Please design the frame of a rotor gearbox for a toy quadcopter. It holds a motor and a shaft parallel, 12 mm apart within 0.11, and should let us run the gearbox before it goes into the body.

Datum: the rotor shaft's axis, x outboard, z from the floor, mm. The motor is a plain can, 8.5 across and 20 long, top face at z 25, axis at x -12. A bearing nose 3 across and a 1 mm shaft stand out of its top. It has no holes or flats, reaches 70 °C and twists with 2.3 mN m when jammed. Two bronze bushes, 2 x 4 x 2, lie at z 15.5 to 17.5 and 24 to 26; a clip below and a gear above must rub on bronze only. The body offers slots 1.3 wide with floors at z 22.6, at radius 11.3 and 0, 100 and 260° from x, and presses down there at z 25.36. The gear's teeth turn above z 26.6, and the pinion on the motor's shaft, 4.1 across, above z 26. 400,000 a year.

If one piece holds the motor and both bushes, the body can't spoil the 12 mm centres. I mould it in acetal, which is springy enough for press fits, and part it at mid-height of the spokes so both ends are cored straight.

With nothing on the can to key to, a closed ring grips it: bore 8.41 mm over the top 3 mm, a press of 0.09. Heat and tolerance eat into that, but even 0.01 mm left gives, by estimate, about 5 N of friction at 4.25 mm, some 20 mN m against 2.3. Below that the bore widens gradually towards its mouth, which leads the motor in.

The bushes press into 3.92 mm seats in a tube that ends 0.3 mm short of their faces, so clip and gear touch bronze only. A 0.9 mm web ties tube to ring. Three spokes, 1.2 mm wide and 2.8 high, reach 11.7 mm out into the slots, where the body nips them by 0.04 mm.

The part in build123d (millimetres):

```python
"""Drive carrier. The gearbox's frame: it holds the motor and both bushes, so it alone sets the mesh."""

import math
from build123d import *

SEAM = 24  # mid-height of the spokes, where the mould parts
WALL = 0.9
DRAFT = 1  # degrees
MODULE = 0.3
PINION_TEETH = 11
GEAR_TEETH = 69
CENTRES = MODULE * (PINION_TEETH + GEAR_TEETH) / 2
SPOKE_ANGLES = (0, 100, 260)  # degrees from x, as the body's slots lie
MOTOR_D = 8.5
MOTOR_TOP = 25
SOCKET_BOTTOM, MOTOR_GRIP, CARRIER_WALL = 15, 3, 0.8
SPOKE_R = 11.7
SPOKE_WIDTH = 1.2
SPOKE_HEIGHT = 2.8
BUSH_D = 4
BUSH_L = 2
LOWER_BUSH = 15.5
UPPER_BUSH = 24
BUSH_PROUD = 0.3  # both stand out of the carrier, so that gear and clip touch bronze only
BUSH_PRESS = 0.08
MOTOR_PRESS = 0.09
UP = (Align.CENTER, Align.CENTER, Align.MIN)
DOWN = (Align.CENTER, Align.CENTER, Align.MAX)


def level(z):
    return Plane.XY.offset(z)


def post(d, tip, root, draft=DRAFT):
    """A drafted boss or core pin on the z axis, d across at its tip."""
    wide = d / 2 + abs(root - tip) * math.tan(math.radians(draft))
    return Solid.make_cone(d / 2, wide, abs(root - tip), Plane((0, 0, tip), x_dir=(1, 0, 0), z_dir=(0, 0, root - tip)))


def rib(length, width, tip, root, draft=DRAFT):
    """A drafted rib or core blade, length x width at its tip."""
    grow = 2 * abs(root - tip) * math.tan(math.radians(draft))
    return Solid.make_loft([Wire.make_rect(length, width, level(tip)), Wire.make_rect(length + grow, width + grow, level(root))], ruled=True)


top, tube_bottom, tube_top = MOTOR_TOP + CARRIER_WALL, LOWER_BUSH + BUSH_PROUD, UPPER_BUSH + BUSH_L - BUSH_PROUD
seat = BUSH_D - BUSH_PRESS
with BuildPart() as carrier:
    with BuildSketch(level(SEAM - SPOKE_HEIGHT / 2)), Locations(*[Rot(0, 0, angle) for angle in SPOKE_ANGLES]):
        Rectangle(SPOKE_R, SPOKE_WIDTH, align=(Align.MIN, Align.CENTER))
    extrude(amount=SPOKE_HEIGHT)
    for x, d, bottom, high in ((-CENTRES, MOTOR_D + 2 * CARRIER_WALL, SOCKET_BOTTOM, top), (0, BUSH_D + 2 * CARRIER_WALL, tube_bottom, tube_top)):
        below = post(d, bottom, SEAM, 0.6)
        add(Pos(x, 0) * below)
        with Locations((x, 0, SEAM)):
            Cylinder(below.bounding_box().max.X, high - SEAM, align=UP)
    web = Pos(1 - CENTRES / 2, 0) * rib(CENTRES / 2, WALL, tube_bottom + 1, SEAM, 0.6)
    add(web)
    extrude(web.faces().sort_by(Axis.Z)[-1], amount=SPOKE_HEIGHT / 2)
    with Locations((-CENTRES, 0, MOTOR_TOP)):
        Cylinder((MOTOR_D - MOTOR_PRESS) / 2, MOTOR_GRIP, align=DOWN, mode=Mode.SUBTRACT)  # for an 8.5 x 20 coreless motor
        Cylinder(2.2, 4, mode=Mode.SUBTRACT)
    add(Pos(-CENTRES, 0) * post(MOTOR_D - MOTOR_PRESS, MOTOR_TOP - MOTOR_GRIP, SOCKET_BOTTOM - 1, 0.55), mode=Mode.SUBTRACT)
    add(Pos(-CENTRES, 0) * post(MOTOR_D, SOCKET_BOTTOM + 0.5, SOCKET_BOTTOM - 0.1, 25), mode=Mode.SUBTRACT)
    with Locations((0, 0, LOWER_BUSH), (0, 0, UPPER_BUSH)):
        Cylinder(seat / 2, BUSH_L, align=UP, mode=Mode.SUBTRACT)
    add([post(seat, mouth + way * 0.3, mouth - way * 0.1, 25) for mouth, way in ((tube_bottom, 1), (tube_top, -1))], mode=Mode.SUBTRACT)
    add(post(BUSH_D - 0.8, UPPER_BUSH + 0.5, LOWER_BUSH + 1, 0.6), mode=Mode.SUBTRACT)

result = carrier.part
```
